Each arm of a spraying drone folds down about one cross pin at its root. The design calls for 1,200 of these a year.

- The pin passes through a bracket 32 mm wide over its two 4 mm aluminium cheeks, and through the arm's 23.8 mm wide root between them. All bores are 4.0 mm.
- In flight the rotor lifts with 44 N, 361 mm outboard of the pin. A stop face, reaching from the pin's height to 15.5 mm above it, takes the moment; the pin takes the reaction.
- The arm turns by up to 90° by hand, a few times a day.
- The pin must go in from one side and come out at a farm with hand tools. It mustn't work loose under vibration.
- Wet, with crop chemicals.

The moment is 44 N x 0.361 m = 15.9 N m. If the stop face bears evenly over its height, its push acts 7.75 mm above the pin, so the pin reacts with about 2 kN. In double shear a 3.96 mm shank sees 2,050 ÷ (2 x 12.3) = 83 MPa. Bending asks more of it. The usual clevis formula spreads the load evenly over root and cheeks and gives 1,340 MPa, but the stiff root doesn't let the pin bow that far: the load crowds to where root and cheeks meet. Taken over 2 mm of each, with the 0.1 mm gap between them, half the load has a lever of 2.1 mm. That makes 1,025 N x 2.1 mm = 2.2 N m, or 350 MPa in the shank, and presses the aluminium with 130 MPa, which it bears. Quenched and tempered 42CrMo4 yields at about 900 MPa, so the pin holds with a margin of 2.5; nickel plating protects it from spray.

The shank is 0.04 mm under the bore, which lets it turn without rattling much. A 7 mm head, 1.5 mm thick, stops it on one side. On the other, a 3.2 mm groove takes a standard E-clip, which hand tools remove. The groove begins 32.2 mm under the head, so the cheeks aren't squeezed.

Beyond the groove the end is chamfered to find the bores. Everything is round, so the pin is turned from bar.

The model, in CadQuery:

```python
"""Fold pin."""

import cadquery as cq

PIN_D = 4
PIN_PLAY = 0.04
FORK_W = 32
CLIP_GROOVE, CLIP_T = 3.2, 0.6  # DIN 6799 3.2
PIN_GROOVE = (-FORK_W - 0.2, -FORK_W - 0.25 - CLIP_T)


def spun(profile):
    """Revolves (r, z) corners about Z."""
    return cq.Workplane("XZ").polyline(profile).close().revolve(360, (0, 0), (0, 1))


r, (near, far) = (PIN_D - PIN_PLAY) / 2, PIN_GROOVE
pin = spun([(0, 1.5), (3.2, 1.5), (3.5, 1.2), (3.5, 0), (r, 0), (r, near), (CLIP_GROOVE / 2, near), (CLIP_GROOVE / 2, far),
            (r, far), (r, near - 2), (r - 0.4, near - 2.4), (0, near - 2.4)])

result = pin
```
